Two leaf chains run side by side over an idler at the top of a lift stage and raise a load of 1.25 kN between them. Both sides of each chain pull down, so the idler carries 2.5 kN. The chains move at 75 mm/s, back and forth, many times a shift.

Measure from the stage's side face. The chains' middles lie at 13 and 27 mm; each chain is 8 mm wide and 8 mm deep, and its centre line must run 45 mm from the idler's axis. A fixed axle carries two ball bearings, 20 × 32 × 7 mm, at 4 to 11 mm and at 29 to 36 mm. Their outer rings turn with the idler.

The edge of a moving plate passes 52.5 mm from the axis. Expect fine gypsum dust. We build 60 a year.

With the chain's centre line at 45 mm and half its depth at 4 mm, the groove floors lie at 41 mm radius, or 82 mm diameter. Each groove is 10 mm wide, 1 mm clear on both sides of the chain. Flanges of 96 mm diameter stand 7 mm above the floors to keep the chains in, and still pass the moving plate by 4.5 mm. A 4 mm rib parts the two chains.

Leaf chains bear on the narrow edges of their plates and would cut into aluminium, so the sheave is turned from C45 and blackened.

The body runs from 4 to 36 mm, flush with both bearings. Their seats are bored to 31.98 mm, to JS6, for about 0.02 mm of interference, since the outer rings turn. Between them the bore narrows to 28 mm, which gives each ring a 2 mm shoulder. The web is left solid: lightening holes would add a set-up for little gain on a part that turns at 16 rpm.

CAD program (build123d, mm):

```python
"""Chain sheave."""

import math
from build123d import *

PROFILE_W = 120
SIDE = PROFILE_W / 2
SHEAVE_D = 90
CHAIN_Y = (73, 87)
TIGHT = 0.02


def outline(points, plane=Plane.XY, bevel=False):
    """A face through points (x, y); a third number rounds that corner, or bevels it."""
    corners = []
    for k, (x, y, *size) in enumerate(points):
        p = Vector(x, y)
        if not size or not size[0]:
            corners.append([p])
            continue
        a, b = ((Vector(*points[i % len(points)][:2]) - p).normalized() for i in (k - 1, k + 1))
        half = math.radians(a.get_angle(b)) / 2
        leg = size[0] if bevel else size[0] / math.tan(half)
        crown = [] if bevel else [p + (a + b).normalized() * size[0] * (1 / math.sin(half) - 1)]
        corners.append([p + a * leg, *crown, p + b * leg])
    edges = []
    for corner, following in zip(corners, corners[1:] + corners[:1]):
        if len(corner) > 1:
            edges.append(Edge.make_line(*corner) if bevel else Edge.make_three_point_arc(*corner))
        if (following[0] - corner[-1]).length > 1e-6:
            edges.append(Edge.make_line(corner[-1], following[0]))
    face = Face(Wire(edges))
    return plane * (face if face.normal_at().Z > 0 else -face)


def half_section(points, rounded=False):
    """The half section of a turned piece from (diameter, z, chamfer), to revolve about z."""
    return outline([(d / 2, *rest) for d, *rest in points], Plane.XZ, bevel=not rounded)


rim, seat, grooves = SHEAVE_D + 6, 32 - TIGHT, []
for y in CHAIN_Y:
    grooves += [(rim, y - SIDE - 5), (SHEAVE_D - 8, y - SIDE - 5), (SHEAVE_D - 8, y - SIDE + 5), (rim, y - SIDE + 5)]
with BuildPart() as sheave:
    revolve(half_section([(seat, 4, 0.5), (rim, 4, 0.5), *grooves, (rim, 36, 0.5), (seat, 36, 0.5), (seat, 29), (28, 29), (28, 11), (seat, 11)]), Axis.Z)

result = sheave.part
```
